A drone's 4.2 kg battery slides in from behind and must lock by itself; a gloved thumb lets it out again. Design the sliding piece that does this. Datum: the tray's side wall at the battery's rear face, on the floor; x toward the battery, y rearward, z up.
- An aluminium housing guides it: a way from y = -0.2 to 16.2, 18 mm high, from x = 0 back to x = -41.
- The housing's roof is 3 mm thick, with a slot 12 mm wide, centred on y = 8, from x = -39.5 to -18.
- A spring 6 mm across and 30 mm long stands 2 mm deep in the end wall, at y = 7, z = 9. It may be pressed to 17 mm.
- The battery's side lies up to 2 mm from the tray wall, and its corners are rounded by 5 mm.
- Holding load: 85 N rearward.
- No grease; wet and dusty.
- One to an aircraft, 400 a year.

It slides dry in aluminium and is struck by the battery every time, so it is acetal, milled from plate.

The nose stands out 13 mm. With 2 mm of play and the case's 5 mm corner, about 5.5 mm of flat face still overlaps. That face is square to the battery's push, so the load cannot open it. Behind it a ramp of about 45 degrees lets the incoming case press the pawl aside.

The body is 16 mm wide and 17.8 mm high, and 28 mm of it stays in the way. Drawn back 13 mm, it meets the end wall.

The thumb post is 8 x 11 mm and rises to 31 mm, 10 mm over the roof. It sits in the body's middle plane, so it does not twist the pawl. The thumb pushes about 18 mm above the spring, and on 28 mm of guide that jams only at a friction of 28 / (2 x 18) = 0.8. A 6.5 mm hole, 15 mm deep, holds the spring.

CAD program (OpenSCAD, mm):

```openscad
// Battery pawl.

$fn = 96;

// the latch
PAWL_W = 16;
PAWL_H = 18;
PAWL_L = 28;
PAWL_TRAVEL = 13;
PAWL_PLAY = 0.2;
// the post on the pawl's back
THUMB_X = -22;
THUMB_L = 8;
THUMB_W = 11;
THUMB_TOP = 31;
THUMB_R = 3.5;
SPRING_L = 30;
SPRING_HOLE = 6.5;
SPRING_SEAT = 2;
SPRING_AT = [7, 9];
SPRING_HOLE_L = SPRING_L - PAWL_TRAVEL - SPRING_SEAT;
eps = 0.01;

function unit(v) = v / norm(v);

// The arc that rounds corner c, between its neighbours a and b.
function corner_arc(a, c, b, r, steps = 24) =
    let (
        u = unit(a - c),
        v = unit(b - c),
        half = acos(u * v) / 2,
        centre = c + unit(u + v) * r / sin(half),
        start = atan2(-u[1], -u[0]) - 90,
        turn = 180 - 2 * half
    )
    [for (i = [0 : steps])
        let (t = start + turn * i / steps)
        centre + r * [cos(t), sin(t)]];

// A convex face from [x, y, corner radius] rows, counterclockwise.
module rounded(corners) {
    n = len(corners);
    xy = [for (c = corners) [c[0], c[1]]];
    polygon([for (i = [0 : n - 1])
        each corner_arc(xy[(i + n - 1) % n], xy[i], xy[(i + 1) % n], corners[i][2])]);
}

// A square face to the front, and a ramp to the rear.
module pawl_outline() {
    rounded([
        [PAWL_TRAVEL, 0, 0.5],
        [PAWL_TRAVEL, 1.5, 1],
        [-1, PAWL_W, 3],
        [-PAWL_L, PAWL_W, 3.5],
        [-PAWL_L, 0, 3.5]
    ]);
}

module thumb_outline() {
    translate([THUMB_X, PAWL_W / 2])
        offset(r = THUMB_R)
            square([THUMB_L - 2 * THUMB_R, THUMB_W - 2 * THUMB_R], center = true);
}

module pawl() {
    difference() {
        union() {
            linear_extrude(height = PAWL_H - PAWL_PLAY) pawl_outline();
            linear_extrude(height = THUMB_TOP) thumb_outline();
        }
        translate([-PAWL_L - eps, SPRING_AT[0], SPRING_AT[1]])
            rotate([0, 90, 0])
                cylinder(d = SPRING_HOLE, h = SPRING_HOLE_L + eps);
    }
}

pawl();
```
